A floor-cleaning robot has a three-armed touch button in its top cover. This part is the plate that the user touches. Heights count from the cover's top face, places from the button's centre.

- The cover is 2.8 mm thick. Its opening has three arms 120° apart, each 39.25 mm long, 11.5 mm wide at the end and 13.7 mm at the root. Its corners are rounded, to a radius of 4.95 mm at the arms' ends and 7 mm between the arms.
- A circuit board, 42 mm across, is screwed up from inside after the plate is in. Its upper face lies 7.3 mm down. On each arm's centre line it is free of components from 15 to 19 mm out.
- A 10 mm round of conductive foam, 6 mm high when free, stands on the board's centre. The plate must squeeze it lightly.
- Touch is sensed through the plate, which must not move or rattle.
- 300,000 a year.

The plate has to fill the opening and stay put with nothing to fasten it. I trap it between cover and board.

- Its three arms are 0.25 mm smaller than the opening all round and stand 0.3 mm proud, with a chamfered edge that a finger can find.
- A 1.2 mm flange reaches 1.8 mm past the arms, so about 1.5 mm of it catches under the cover.
- Three 3 mm posts, 17 mm from the centre, come down to the board. Once the board is screwed in, the plate cannot sink.
- The underside is hollowed to leave a 2.4 mm face. That leaves 5.2 mm for the foam, a squeeze of 0.8 mm.

Polycarbonate is an insulator, so touch works through it, and it is tough at this thickness. It is injection moulded, parted under the flange, where the gate is out of sight.

The posts are hollow. Solid ones, at 3 mm, would be thicker than the 2.4 mm face and leave sink marks on the side that the user sees. Each has a 1.6 mm hole up its middle, 5.2 mm deep, which leaves a 0.7 mm wall, less than a third of the face.

The model, in build123d:

```python
"""Button plate. The cover's top face lies at z = 79.5, the button's centre at x = 0, y = -95."""

import math
from build123d import *

DRAFT = 0.6


def polar(radius, angle, centre=(0, 0)):
    return centre[0] + radius * math.cos(math.radians(angle)), centre[1] + radius * math.sin(math.radians(angle))


TOP = 79.5
SHELL_WALL = 2.8
BUTTON_AT = (0, -95)
SPOKE = 39
BUTTON_BOARD_Z = 71
BUTTON_BOARD_T = 1.2
SPOKES = (90, 210, 330)


def outline(*points):
    """A closed outline through (x, y) or (x, y, corner radius)."""
    with BuildSketch() as sketch:
        Polygon(*[p[:2] for p in points], align=None)
        for p in points:
            if len(p) > 2 and p[2]:
                fillet(sketch.vertices().sort_by_distance((p[0], p[1], 0))[0], p[2])
    return sketch.sketch


def disc(d, *places):
    with BuildSketch() as sketch:
        with Locations(*(places or [(0, 0)])):
            Circle(d / 2)
    return sketch.sketch


def prism(sketches, z0, z1, draft=DRAFT, on=Plane.XY):
    """Solids from z0 to z1 that narrow toward z1."""
    solids = []
    for sketch in sketches if isinstance(sketches, list) else [sketches]:
        for face in sketch.faces():
            solid = Solid.extrude(Pos(0, 0, z0) * face, (0, 0, z1 - z0))
            if draft:
                walls = [f for f in solid.faces() if abs(f.normal_at().Z) < 0.5]
                solid = solid.draft(walls, Plane((0, 0, z0), z_dir=(0, 0, z1 - z0)), draft)
            solids.append(on.location * solid)
    return solids


def pad(sketches, z0, z1, draft=DRAFT, on=Plane.XY):
    add(prism(sketches, z0, z1, draft, on))


def pocket(sketches, z0, z1, draft=DRAFT, on=Plane.XY):
    add(prism(sketches, z0, z1, draft, on), mode=Mode.SUBTRACT)


def spokes(grow=0):
    tip, root = 5.5 + grow, 6.6 + grow
    points = []
    for a in SPOKES:
        end = polar(SPOKE + grow, a, BUTTON_AT)
        points += [(*polar(tip, a - 90, end), tip - 0.8), (*polar(tip, a + 90, end), tip - 0.8), (*polar(root / math.sin(math.radians(60)), a + 60, BUTTON_AT), 7)]
    return outline(*points)


under = TOP - SHELL_WALL
with BuildPart() as plate:
    pad(spokes(1.8), under - 1.2, under, 1)
    pad(spokes(), under, TOP + 0.3, 1)
    chamfer(plate.faces().sort_by(Axis.Z)[-1].edges(), 0.3)
    pocket(spokes(-1.6), under - 1.2, under + 0.7, 1)
    posts = [polar(17, a, BUTTON_AT) for a in SPOKES]
    pad(disc(3, *posts), under + 0.7, BUTTON_BOARD_Z + BUTTON_BOARD_T)
    pocket(disc(1.6, *posts), BUTTON_BOARD_Z + BUTTON_BOARD_T, under + 0.7)  # cored, so that no sink marks show in the face

result = plate.part
```
